This part is the span of a front arm on a spraying drone, between the hinge casting and the casting that carries two motors. Take the mouth of the hinge casting's socket as datum. That socket is 64 mm deep; the motor casting's socket opens 544 mm further out and is 60 mm deep. Both can be bored to 48 mm at most. Each is bonded and also has an M5 screw from above and from below, 52 mm inside the inner mouth and 36 mm inside the outer one.

The rotors lift up to 490 N along an axis 682 mm from the datum. Supply wires, signal cables and an aerial lead, a bundle about 12 mm thick, must pass along the arm out of the weather. 40,000 a year.

Bending peaks at the inner socket's mouth: 490 N × 682 mm = 334 N·m. A round tube takes it in any direction and covers the wires. In 6061-T6, 45 mm outside with a 2 mm wall, the section modulus is 2,781 mm³ and the stress 120 MPa, against about 275 MPa yield. The rotors rise about 12 mm under that load. A 35 × 2 mm tube would also hold, at 206 MPa, but would give more than twice as far.

The length is 668 mm, so the ends reach the bottoms of both sockets. The 41 mm bore leaves plenty of room for the bundle and its plugs.

The tube is sawn and then drilled in a jig with four 5.2 mm holes, two at the top and two at the bottom. They line up, because the front motors stand square to the arm. Powder coat finishes it between the sockets; 64 mm at the inner end and 60 mm at the outer one are masked, because the adhesive needs bare metal. At about 0.49 kg it is heavier than carbon fibre, but cheaper.

The part in build123d (millimetres):

```python
"""Front arm tube. x runs outward along its axis from the level of the hinge pin, so the brief's datum is at x = 86; z is up."""

from collections import namedtuple
from build123d import *

ADD = Mode.ADD
CUT = Mode.SUBTRACT
X = Vector(1, 0, 0)
Z = Vector(0, 0, 1)
SIDES = (1, -1)
TAP_DRILL = {3: 2.5, 4: 3.3, 5: 4.2, 6: 5, 8: 6.8}
End = namedtuple("End", "name x z heading pitch lean sweep arm roll rake")
FRONT = End("front", x=320, z=484, heading=0, pitch=-4, lean=0, sweep=64, arm=768, roll=0, rake=-5.5)
TUBE_D = 45
TUBE_WALL = 2
ROOT_SEAT = 22
ROOT_SCREW = 34
BASE_SEAT = -78
BASE_SCREW = -102
Bore = namedtuple("Bore", "at along d depth thread reamed", defaults=(0, False))


def spot(place, *point):
    return (place * Pos(*point)).position


def way(place, *direction):
    return (spot(place, *direction) - place.position).normalized()


def outline(points, plane=Plane.XY, r=0, inset=0):
    if sum(a[0] * b[1] - b[0] * a[1] for a, b in zip(points, [*points[1:], points[0]])) < 0:
        points = points[::-1]
    with BuildSketch(plane) as sketch:
        Polygon(*points, align=None)
        if inset:
            offset(amount=-inset, kind=Kind.INTERSECTION)
        if r:
            fillet(sketch.vertices(), r)
    return sketch.sketch


def turned(profile, plane=Plane.XY, mode=ADD, r=0):
    """Revolves a profile of (radius, height) about the plane's normal."""
    revolve(outline(profile, Plane(plane.origin, plane.x_dir, -plane.y_dir), r), Axis(plane.origin, plane.z_dir), mode=mode)


def ring(outer, inner, z0, z1, plane=Plane.XY, mode=ADD):
    turned([(inner / 2, z0), (outer / 2, z0), (outer / 2, z1), (inner / 2, z1)], plane, mode)


def drill(bores):
    """Drilled holes with their points; a thread is drawn plain at its major diameter."""
    for b in bores:
        r = (TAP_DRILL[b.d] if b.thread else b.d) / 2
        mouth = [(b.d / 2, 0), (b.d / 2, b.thread), (r, b.thread)] if b.thread else [(r, 0)]
        turned([(0, 0), *mouth, (r, b.depth), (0, b.depth + 0.6 * r)], Plane(Vector(b.at), z_dir=Vector(b.along)), CUT)


def tube_bores(end, side):
    ways = [(ROOT_SCREW, Z), (end.arm + BASE_SCREW, way(Rot(-side * end.roll, 0, 0), Z))]
    return [Bore(X * x + up * (k * TUBE_D / 2), -k * up, 5.2, 5) for x, up in ways for k in SIDES]


end = FRONT
side = 1

with BuildPart() as part:
    ring(TUBE_D, TUBE_D - 2 * TUBE_WALL, ROOT_SEAT, end.arm + BASE_SEAT, Plane.YZ)
    drill(tube_bores(end, side))

result = part.part
```
